Each corner of a floating quartz glass slab hangs on an air bearing. The bearing's stud pushes up on a metal plate that bridges a notch in the glass, and one of these parts on either side of the notch ties that plate to the slab.

Datum: the stud's axis on the glass top, x outward.

- Glass beside the notch: from y = 28 to 47 mm, ending at x = 30
- Plate above: two M4 screws for this part at (-2,37) and (16,37), reaching 8.5 mm below the plate
- Two 3 mm hoses cross under the plate, one over the other, up to 8.7 mm above the glass

The stud pushes with up to 68 N, shared by two of these parts, so each is pulled upward with 34 N. Nothing may press on the glass from a screw tip. Use is at 19 to 21 °C, transport at 0 to 40 °C. Six to a platform make 60 a year.

The pull is upward, away from the glass, so the joint needs area more than strength. The block is bonded on with a foot of 38 x 16 mm, which fits the strip of glass beside the notch. Its middle lies 11 mm outside the stud, and the bond sees about 34 / (38 x 16) x (1 + 6 x 11/38) = 0.15 MPa. Bending of the plate adds at most 68 x 74 / 8 x 6 / (38 x 16²) = 0.4 MPa.

Invar is chosen for the bond's sake. Over 20 K in transport, each end of a stainless block would grow 19 x 16.5e-6 x 20 = 6 µm past the quartz and shear the glue; Invar stays within about 0.3 µm.

The height of 10 mm lets both crossing hoses pass under the plate. It also keeps the screw tips 1.5 mm off the glass.

Two M4 threads go right through, 18 mm apart. The block is milled in two holdings, with corners rounded to 3 mm.

The model, in build123d:

```python
"""Corner seat. The origin is the middle of its foot, at (11, 37) from the stud's axis on the glass top."""

from build123d import *

DOWN = (Align.CENTER, Align.CENTER, Align.MAX)
SEAT = (38, 16, 10)
SEAT_X = 11
SEAT_SCREWS = (-2, 16)


def spots(places, points):
    return [place * Pos(*p) for place in places for p in points]


def mouths(plane, points):
    plane = plane if isinstance(plane, Plane) else Plane.XY.offset(plane)
    return Locations(*spots([plane.location], points))


def drilled(plane, points, d, depth):
    with mouths(plane, points):
        Cylinder(d / 2, depth, align=DOWN, mode=Mode.SUBTRACT)


with BuildPart() as p:
    with BuildSketch():
        RectangleRounded(*SEAT[:2], 3)
    extrude(amount=SEAT[2])
    drilled(SEAT[2], [(x - SEAT_X, 0) for x in SEAT_SCREWS], 4, SEAT[2])

result = p.part
```
